The robot's parts box stands on a flat deck and carries 30 kg of metal parts, which an arm drops in from above; this piece makes its floor and both short ends. With the middle of the floor's underside as the datum, the two long walls have their inner faces 141 mm to front and rear at the bottom and lean out by 1.3°, and a lid 560 mm long inside rests on them at a height of 261 mm. M4 screws go down through the deck at 220 mm to each side and 100 mm to front and rear, and 60 boxes are built a year.

Floor and ends can be one sheet with two bends, which saves the two welds that would otherwise run under the load. I use 2 mm 5052-H32: it bends to a 2 mm inner radius, welds to the long walls, and is light. The deck supports the floor, so the sheet doesn't have to span.

The floor is 520 mm long, and the ends lean out 1.3° like the walls, which makes 532 mm at the top and leaves 14 mm to the lid at each end. The side edges follow the leaning walls, so the piece widens from 282 mm at the floor to about 294 at the top and meets them without gaps.

Four Ø4.5 holes take the screws. They are reached from inside the box, so nothing sticks out at its foot.

CAD program (CadQuery, mm):

```python
"""Box tray. Floor and both ends of the box."""

import math
import cadquery as cq

SHEET_T = 2
BOX_WIDTH, BOX_DEPTH, BOX_HEIGHT, BOX_LEAN = 520, 286, 261, 1.3
CLEAR = {2.5: 2.9, 3: 3.4, 4: 4.5, 5: 5.5, 6: 6.6, 8: 9}


def tan(angle):
    return math.tan(math.radians(angle))


# centre of the right bend, inner radius SHEET_T
BEND_X = BOX_WIDTH / 2 - 2 * SHEET_T * tan((90 - BOX_LEAN) / 2)
BEND_Z = 2 * SHEET_T


def on_bend(radius, angle):
    """Point of the right bend, at an angle below the horizontal."""
    a = math.radians(angle)
    return BEND_X + radius * math.cos(a), BEND_Z - radius * math.sin(a)


def left(point):
    return -point[0], point[1]


def half_depth(z):
    """From the middle to the inner face of the front and back walls at height z."""
    return BOX_DEPTH / 2 - SHEET_T / math.cos(math.radians(BOX_LEAN)) + z * tan(BOX_LEAN)


middle = (90 + BOX_LEAN) / 2
outer_mid, outer_end = on_bend(2 * SHEET_T, middle), on_bend(2 * SHEET_T, BOX_LEAN)
inner_mid, inner_end = on_bend(SHEET_T, middle), on_bend(SHEET_T, BOX_LEAN)
outer_top = (BOX_WIDTH / 2 + BOX_HEIGHT * tan(BOX_LEAN), BOX_HEIGHT)
inner_top = (
    outer_top[0] - SHEET_T * math.cos(math.radians(BOX_LEAN)),
    outer_top[1] + SHEET_T * math.sin(math.radians(BOX_LEAN)),
)

tray = (
    cq.Workplane("XZ", origin=(0, BOX_DEPTH, 0))
    .moveTo(-BEND_X, 0)
    .lineTo(BEND_X, 0)
    .threePointArc(outer_mid, outer_end)
    .lineTo(*outer_top)
    .lineTo(*inner_top)
    .lineTo(*inner_end)
    .threePointArc(inner_mid, (BEND_X, SHEET_T))
    .lineTo(-BEND_X, SHEET_T)
    .threePointArc(left(inner_mid), left(inner_end))
    .lineTo(*left(inner_top))
    .lineTo(*left(outer_top))
    .lineTo(*left(outer_end))
    .threePointArc(left(outer_mid), (-BEND_X, 0))
    .close()
    .extrude(2 * BOX_DEPTH)
)

# the ends stop at the leaning front and back walls
low, high = -SHEET_T, BOX_HEIGHT + SHEET_T
between_walls = (
    cq.Workplane("YZ", origin=(-BOX_WIDTH, 0, 0))
    .polyline([
        (-half_depth(low), low),
        (half_depth(low), low),
        (half_depth(high), high),
        (-half_depth(high), high),
    ])
    .close()
    .extrude(2 * BOX_WIDTH)
)
tray = tray.intersect(between_walls)

box_screws = (
    cq.Workplane("XY")
    .rarray(2 * 220, 2 * 100, 2, 2)
    .circle(CLEAR[4] / 2)
    .extrude(SHEET_T)
)

result = tray.cut(box_screws)
```
